Where the tail of an underwater vehicle begins, one frame joins four lengthwise rails to four radial webs that carry the propeller and fins. Take the hull's axis and the rails' end plane as datum. The rails end at 45°, 135°, 225° and 315°, each with an M10 thread at radius 208 mm. The webs are 12 mm thick, stand behind the frame at 0°, 90°, 180° and 270°, and have M6 threads at radii 120 and 160 mm. Eight M6 skin screws enter radially 22 mm aft of the datum, at 22.5° and every 45° on; the skin's inside radius is 227.4 mm there. Cables and hoses pass within 75 mm of the axis, and buoyancy foam should fill what room is left. The tail weighs 74 kg, centred roughly 350 mm aft, and is lifted at a factor of two; thrust is 600 N. It floods with sea water. Yearly need: eight.

The lift sets the load: 74 x 9.81 x 2 x 0.35 = 508 N m. Shared by four M10 screws 147 mm above and below the axis, that is about 860 N each, so stiffness and room for screws decide the sizes.

I mill the ring from 6061 plate, 32 mm thick, and hard anodise it. The thickness leaves 21 mm under each M10 head, which is sunk 11 mm into the aft face, and puts the skin screws 10 mm from that face. The rim has a radius of 227 mm, just inside the skin.

A bore of 184 mm passes the cables. Four windows between radii 106 and 190 mm take foam and leave spokes exactly where the webs land. The outer rim stays 37 mm wide, so each 18 mm counterbore keeps 9 mm of metal towards the window. The web screws are countersunk from the front, so no head stands out there. All window corners are 14 mm, which a stout cutter can follow.

CAD program (FreeCAD, mm):

```python
"""Cone ring."""

import math

import FreeCAD as App
import Part
from FreeCAD import Vector

HULL_R = 232.5
SKIN = 5
CONE_FRONT = 4380
OGIVE = 1450  # radius of the tail cone's side
TAIL_RAIL = 45
RAIL_BOLT_R = 208
RING_BORE = 380
RING_D, RING_D_THICK, RING_D_R, RING_D_BORE = 4372, 32, 227, 184
RING_D_WINDOW = (36, RING_D_BORE / 2 + 14, RING_BORE / 2, 14)  # half its angle, inner and outer radius, corner
WEB_SCREWS = (120, 160)
PITCHES = {3: 0.5, 4: 0.7, 5: 0.8, 6: 1, 8: 1.25, 10: 1.5, 12: 1.75, 16: 2}
CLEAR = {3: 3.4, 4: 4.5, 5: 5.5, 6: 6.6, 8: 9, 10: 11}
CORE = {3: 2.5, 4: 3.3, 5: 4.2, 6: 5, 8: 6.8, 10: 8.5}
COUNTERBORE = {4: 8, 5: 10, 6: 11, 8: 15, 10: 18}
UP = Vector(0, 0, 1)
DOWN = Vector(0, 0, -1)


def sin(angle):
    return math.sin(math.radians(angle))


def cos(angle):
    return math.cos(math.radians(angle))


def polar(r, angle, z=0):
    return Vector(r * sin(angle), r * cos(angle), z)


def evenly(count, first=0):
    return [first + 360 * k / count for k in range(count)]


def cone_radius(station):
    return math.sqrt(OGIVE ** 2 - (station - CONE_FRONT) ** 2) - OGIVE + HULL_R


def on_cone(station, angle, inset):
    """A place under the cone's skin, in the ring's frame, and the direction out of the skin."""
    tilt = math.degrees(math.asin((station - CONE_FRONT) / OGIVE))
    out = polar(cos(tilt), angle, sin(tilt))
    return polar(cone_radius(station), angle, station - RING_D) - out * inset, out


FRONT_CUPS = [(CONE_FRONT + 14, a) for a in evenly(8, 22.5)]


def holes(shape, places, d, depth):
    """Each place is a point and the direction out of the material."""
    for point, out in places:
        shape = shape.cut(Part.makeCylinder(d / 2, depth + 1, point + out, out * -1))
    return shape


def tapped(shape, places, d, depth):
    """Blind threads, drilled three pitches deeper."""
    shape = holes(shape, places, d, depth)
    return holes(shape, places, CORE[d], depth + 3 * PITCHES[d])


def counterbored(shape, places, d, depth, sunk):
    shape = holes(shape, places, CLEAR[d], depth)
    return holes(shape, places, COUNTERBORE[d], sunk)


def countersunk(shape, places, d, sink, depth):
    cone_depth = (sink - d) / 2
    for point, out in places:
        cone = Part.makeCone(sink / 2 + 1, d / 2, cone_depth + 1, point + out, out * -1)
        shank = Part.makeCylinder(d / 2, depth - cone_depth, point - out * cone_depth, out * -1)
        shape = shape.cut(cone.fuse(shank))
    return shape


def sector(inner, outer, first, last):
    middle = (first + last) / 2
    return Part.Face(Part.Wire([
        Part.Arc(polar(inner, first), polar(inner, middle), polar(inner, last)).toShape(),
        Part.LineSegment(polar(inner, last), polar(outer, last)).toShape(),
        Part.Arc(polar(outer, last), polar(outer, middle), polar(outer, first)).toShape(),
        Part.LineSegment(polar(outer, first), polar(inner, first)).toShape(),
    ]))


TAIL_RAILS = evenly(4, TAIL_RAIL)
WEB_BOLTS = [(r, a) for r in WEB_SCREWS for a in evenly(4)]


def lighten(shape, angles, half, inner, outer, corner):
    """Windows through the ring."""
    for a in angles:
        window = sector(inner, outer, a - half, a + half).extrude(Vector(0, 0, RING_D_THICK))
        upright = [e for e in window.Edges if e.BoundBox.ZLength > RING_D_THICK / 2]
        shape = shape.cut(window.makeFillet(corner, upright))
    return shape


ring = Part.makeCylinder(RING_D_R, RING_D_THICK)
ring = ring.cut(Part.makeCylinder(RING_D_BORE / 2, RING_D_THICK + 2, Vector(0, 0, -1)))
ring = lighten(ring, TAIL_RAILS, *RING_D_WINDOW)
ring = counterbored(ring, [(polar(RAIL_BOLT_R, a, RING_D_THICK), UP) for a in TAIL_RAILS], 10, RING_D_THICK, 11)
ring = countersunk(ring, [(polar(r, a), DOWN) for r, a in WEB_BOLTS], CLEAR[6], 14, RING_D_THICK)
ring = tapped(ring, [on_cone(s, a, SKIN) for s, a in FRONT_CUPS], 6, 12)

result = ring
Part.show(result)
```
